In a pool robot, each drive pinion's journal passes from a sealed motor box through the chassis wall. This part carries the journal there, and also lines the box up with the chassis.

Measure depth inward from the pad outside the chassis wall. The wall has an 18.0 hole, with a keyway 3 wide and 1.2 deep in its edge. The box's nose starts at depth 5.3; its bore is 17.85 there and narrows to 17.65 at 14.5, where it ends in a step. The journal is 11.0 diameter at the pinion's face, 1.7 outside the pad, and narrows inward by 0.6 degrees a side.

The pinion turns at up to 120 rpm and pushes sideways with 110 N at most, about 5.6 outside the pad. The place is flooded with pool water, with some fine sand, and can't be greased. The part is fitted from outside after the box is in. Yearly need: 80,000.

One long bush does both jobs. Its body is 17.85 across and 14 long, so it passes through the chassis wall and about 8.7 into the box's nose. It tapers with the nose's bore and leaves 0.06 to 0.12 a side in the two holes, which dowels the box to the chassis. It ends 0.5 short of the step.

HDPE runs in water without grease and doesn't corrode. Over the 11 mm journal and some 15 mm of length, 110 N is 110 / (11 x 15) = 0.7 MPa on average; the outer end takes more, as the load overhangs. The bore is 11.3 and narrows with the journal, so the play stays 0.16 to 0.17 a side and water can enter.

A flange 21.6 across and 1.2 thick stops it on the pad, 0.5 short of the pinion. A key 3 long on the body keeps it from turning. It is moulded in two halves, parted at the flange, with the bore on the core.

The model, in CadQuery:

```python
"""Drive bush. It carries the pinion, and runs through the chassis into the nose of the box, which it dowels.
The pad lies at z = 0 and z points outward, so depth runs along -z."""

from math import radians, tan
import cadquery as cq

DRAFT = 0.6
SLIP = 0.15
SLEEVE_FLANGE = 1.5
PLAY = 0.3
JOURNAL_D = 11
BUSH_KEY = (1.2, 3)
DRIVE_BUSH_D, DRIVE_BUSH_L, BUSH_LIP = 18, 14, 1.8

d = DRIVE_BUSH_D
length = DRIVE_BUSH_L

bore, outside, flange, slim = (JOURNAL_D + PLAY) / 2, (d - SLIP) / 2, SLEEVE_FLANGE - PLAY, length * tan(radians(DRAFT))
sleeve = (
    cq.Workplane("XZ")
    .polyline([
        (bore - slim, -length),
        (outside - slim - 0.5, -length),
        (outside - slim, 1 - length),
        (outside, 0),
        (d / 2 + BUSH_LIP, 0),
        (d / 2 + BUSH_LIP, flange),
        (bore + 0.5, flange),
        (bore, flange - 0.5),
    ])
    .close()
    .revolve(360, (0, 0), (0, 1))
)

# The key narrows by 2 degrees a side over its depth
key_l, key_w = 2 * BUSH_KEY[0] - 2 * SLIP, BUSH_KEY[1] - 2 * SLIP
narrowing = 2 * 3 * tan(radians(2))
key = (
    cq.Workplane("XY", origin=(outside, 0, 0))
    .rect(key_l, key_w)
    .workplane(offset=-3)
    .rect(key_l - narrowing, key_w - narrowing)
    .loft(ruled=True)
)

result = sleeve.union(key)
```
